- The claw of a robot arm kit has eleven pivots where a flat aluminium lever turns on an M3 screw. This part goes between lever and screw; 55,000 are needed a year.
- The lever is 3 mm thick and has a reamed 4.5 mm eye.
- One side of the pivot rests on a flat aluminium face. On the other the screw's head, 5.5 mm across, or a nut closes it.
- Buyers tighten the screw hard, and the lever must still turn freely and with little slack.
- Motion: slow swings of about 65 degrees, without regular oiling.
- Worst load: about 130 N across the pivot, with the claw's servo stalled.

The screw should clamp something other than the lever. A sleeve slightly longer than the lever is thick does that: the screw pulls the sleeve tight, and the lever turns on it.

I turn it from brass C360, which cuts quickly in large numbers and runs better on aluminium than a steel thread would. The journal is 4.46 mm, 0.04 mm under the eye. Its bore of 3.1 mm fits the screw closely and leaves a wall of 0.68 mm.

A flange of 6 x 0.5 mm keeps the lever off the face below. Above the flange the journal is 3.2 mm long, so the lever has 0.2 mm of end play however hard the screw is tightened. The screw's head overlaps the eye by 0.5 mm all round and keeps the lever on.

The worst pressure is 130 / (4.46 x 3) = 9.7 MPa, modest for slow swings.

The model, in CadQuery:

```python
"""Pivot bush."""

import cadquery as cq

LINK_T = 3
PIVOT_D = 3.1  # close clearance on the pivot's M3 screw
EYE_D, EYE_PLAY, END_PLAY, BUSH_FLANGE_D, BUSH_FLANGE_T, FINE_EDGE = 4.5, 0.04, 0.2, 6, 0.5, 0.15
BUSH_L = BUSH_FLANGE_T + LINK_T + END_PLAY
foot_d = BUSH_FLANGE_D
foot_l = BUSH_FLANGE_T
pin_d = EYE_D - EYE_PLAY
length = BUSH_L
bore = PIVOT_D

result = (
    cq.Workplane("XY")
    .circle(foot_d / 2)
    .extrude(foot_l)
    .edges("%CIRCLE")
    .chamfer(FINE_EDGE)
    .faces(">Z")
    .workplane()
    .circle(pin_d / 2)
    .extrude(length - foot_l)
    .faces(">Z")
    .edges()
    .chamfer(FINE_EDGE)
    .faces(">Z")
    .workplane()
    .hole(bore)
)
```
